- Carries a spray hose under a drone's arm.
- Arm: a smooth round carbon tube, 30 mm outside. The hanger can be slid on from the end before the motor's housing is fitted.
- Hose: 8 mm outside, parallel to the tube, its axis 40 mm below the tube's. It must pull through by hand when it is changed.
- Load: a full hose weighs about 55 g per metre, with up to 240 mm between hangers; landings of 10 g.
- Must not creep along the tube under vibration.
- Sun, spray chemicals.
- 2,400 a year.

The load is only about 1.3 N, so the hanger should be light and have nothing to lose or snap off. Since it can go on from the tube's end, I make it a closed loop rather than a clip: a ring for the tube, an eye for the hose and two straight sides between them.

The tube's ring is 30.1 mm inside, which leaves a thin film for glue, and glue stops it from creeping. The eye is 8.4 mm, so the hose slides through. The price is that a broken hanger can't be replaced once the arm's ends are bonded on.

It is moulded in a UV-stabilised PA6, since the plain grade turns brittle in the sun. The space between ring and eye is open, which keeps most of the walls near 1.8 mm. The four corners where the sides run into the ring and the eye are thicker, about 4 mm and 3.5 mm. They cool last and may sink a little, which does no harm at this load. It is 12 mm wide, with about 1° of draft to each side from the middle, where the mould parts.

The part in CadQuery (millimetres):

```python
"""Hose hanger. The tube's axis is Z, and X points down to the hose."""

import math
import cadquery as cq

TUBE_D = 30
GLUE_GAP = 0.1
HOSE_D = 8
HOSE_DROP = 40
HANGER_W, HANGER_T = 12, 1.8
CORNER_R = 1.2


def belt_outline(r0, r1):
    """The outline of a belt round the tube's circle and the hose's circle."""
    s = (r0 - r1) / HOSE_DROP
    c = math.sqrt(1 - s * s)
    return (
        cq.Workplane("XY")
        .moveTo(r0 * s, -r0 * c)
        .lineTo(HOSE_DROP + r1 * s, -r1 * c)
        .threePointArc((HOSE_DROP + r1, 0), (HOSE_DROP + r1 * s, r1 * c))
        .lineTo(r0 * s, r0 * c)
        .threePointArc((-r0, 0), (r0 * s, -r0 * c))
        .close()
    )


def hanger_windows():
    """The seat of the tube, the eye for the hose and the opening between them."""
    s = (TUBE_D - HOSE_D) / 2 / HOSE_DROP
    c = math.sqrt(1 - s * s)
    tube_wall = TUBE_D / 2 + HANGER_T
    hose_wall = HOSE_D / 2 + HANGER_T + 0.2

    def corner(x, belt_r, wall_r, side):
        """Ends of a rounded upper corner: on the straight side and on the wall."""
        across = belt_r - CORNER_R
        along = side * math.sqrt((wall_r + CORNER_R) ** 2 - across**2)
        dx, dy = across * s + along * c, across * c - along * s
        k = wall_r / (wall_r + CORNER_R)
        return (x + dx + CORNER_R * s, dy + CORNER_R * c), (x + dx * k, dy * k)

    (ax, ay), (bx, by) = corner(0, TUBE_D / 2, tube_wall, 1)
    (dx, dy), (ex, ey) = corner(HOSE_DROP, HOSE_D / 2, hose_wall, -1)

    return (
        cq.Workplane("XY")
        .moveTo(ax, -ay)
        .lineTo(dx, -dy)
        .tangentArcPoint((ex, -ey), relative=False)
        .threePointArc((HOSE_DROP - hose_wall, 0), (ex, ey))
        .tangentArcPoint((dx, dy), relative=False)
        .lineTo(ax, ay)
        .tangentArcPoint((bx, by), relative=False)
        .threePointArc((tube_wall, 0), (bx, -by))
        .tangentArcPoint((ax, -ay), relative=False)
        .close()
        .moveTo(0, 0)
        .circle(TUBE_D / 2 + GLUE_GAP / 2)
        .moveTo(HOSE_DROP, 0)
        .circle(HOSE_D / 2 + 0.2)
    )


hanger = belt_outline(TUBE_D / 2 + HANGER_T, HOSE_D / 2 + HANGER_T + 0.2).extrude(HANGER_W / 2, both=True, taper=1)
hanger = hanger.cut(hanger_windows().extrude(HANGER_W / 2, both=True, taper=-0.7))

result = hanger
```
